Five 48 V units of a driverless truck need one mounting that can be wired on the bench, lowered in and bolted to a steel bulkhead, and that draws heat from the two motor controllers. View on the bulkhead: y from its centre to the left, z down from its top edge.

All units take M6 screws through 3 mm flanges:
- controllers, 186 x 180 mm, centred at y -90 and 130, z 320; screws ±84 across, ±75 up and down
- main fuse, 72 x 120 mm, at y -262, z 180; screws ±27 across
- contactor, 116 x 60 mm, at y -170, z 50; screws ±49 across
- fuse block, 306 x 70 mm, at y 90, z 70; screws ±144 across

A battery cable's grommet reaches to y -313 and a cable clip up to z 490; keep off both. The bulkhead is 15 mm thick and can be tapped anywhere. Screws must not come loose from driving shocks. 150 a year.

Heat and threads choose the material. Aluminium 5052 conducts heat more than twice as well as steel, so the plate spreads the controllers' losses over the bulkhead behind it. I leave it bare and cut it flat by laser.

It is 10 mm thick. An M6 x 12 screw through a 3 mm flange then has 9 mm of thread, one and a half diameters, which aluminium needs, and its point does not touch the bulkhead. Fourteen tapped holes take the five units.

The panel spans y -305 to 280 and z 5 to 460. That holds all the flanges, keeps 8 mm off the grommet and stays above the clip. At about 7 kg without its units it can still be handled on the bench.

Four 9 mm holes, 15 mm in from the corners, take M8 screws into the bulkhead. They lie outside all the flanges, so the wired panel comes out whole. Against driving shocks the M6 screws have a nylon patch, and the M8 screws get thread lock.

The model, in FreeCAD:

```python
"""Power panel. z runs up from the truck's floor, with the bulkhead's top edge at 1100, and y to the left from the centre.
The units sit on the face at x = 0; the face at x = 10 lies on the bulkhead."""

import FreeCAD as App
import Part
from FreeCAD import Vector

SIDES = (-1, 1)  # right, left
X = Vector(1, 0, 0)
LIGHT = 10
CLEAR = {3: 3.4, 4: 4.5, 5: 5.5, 6: 6.6, 8: 9, 10: 11, 12: 13.5, 16: 17.5}
PANEL_Y, PANEL_Z = (-305, 280), (640, 1095)
PANEL_SCREWS = [(y, z) for y in (PANEL_Y[0] + 15, PANEL_Y[1] - 15) for z in (PANEL_Z[0] + 15, PANEL_Z[1] - 15)]

EAR = 9
CASES = {
    "Motor controller": (150, 180, 55), "Main fuse": (36, 120, 35), "Main contactor": (80, 60, 55), "Fuse block": (270, 70, 35),
}
UNITS = {
    "Motor controller-1": (-90, 780),
    "Motor controller-2": (130, 780),
    "Main fuse-1": (-262, 920),
    "Main contactor-1": (-170, 1050),
    "Fuse block-1": (90, 1030),
}


def kind(copy):
    return copy.rpartition("-")[0]


def ears(name):
    """The screw holes in a unit's flange: four on a large case, two on a small one."""
    long, wide, _ = CASES[name]
    return [(s * (long / 2 + EAR), v) for s in SIDES for v in ((15 - wide / 2, wide / 2 - 15) if min(long, wide) >= 80 else (0,))]


FIXINGS = [(y + u, z + v) for copy, (y, z) in UNITS.items() for u, v in ears(kind(copy))]


def holes(diameter, spots):
    return [Part.makeCylinder(diameter / 2, LIGHT + 2, Vector(-1, y, z), X) for y, z in spots]


def fixing_holes():
    """M6 holes for the units that this piece carries."""
    return holes(6, FIXINGS)


panel = Part.makeBox(LIGHT, PANEL_Y[1] - PANEL_Y[0], PANEL_Z[1] - PANEL_Z[0], Vector(0, PANEL_Y[0], PANEL_Z[0]))
panel = panel.makeFillet(10, [e for e in panel.Edges if abs(e.Length - LIGHT) < 1e-6])
panel = panel.cut(holes(CLEAR[8], PANEL_SCREWS) + fixing_holes())

result = panel
Part.show(result)
```
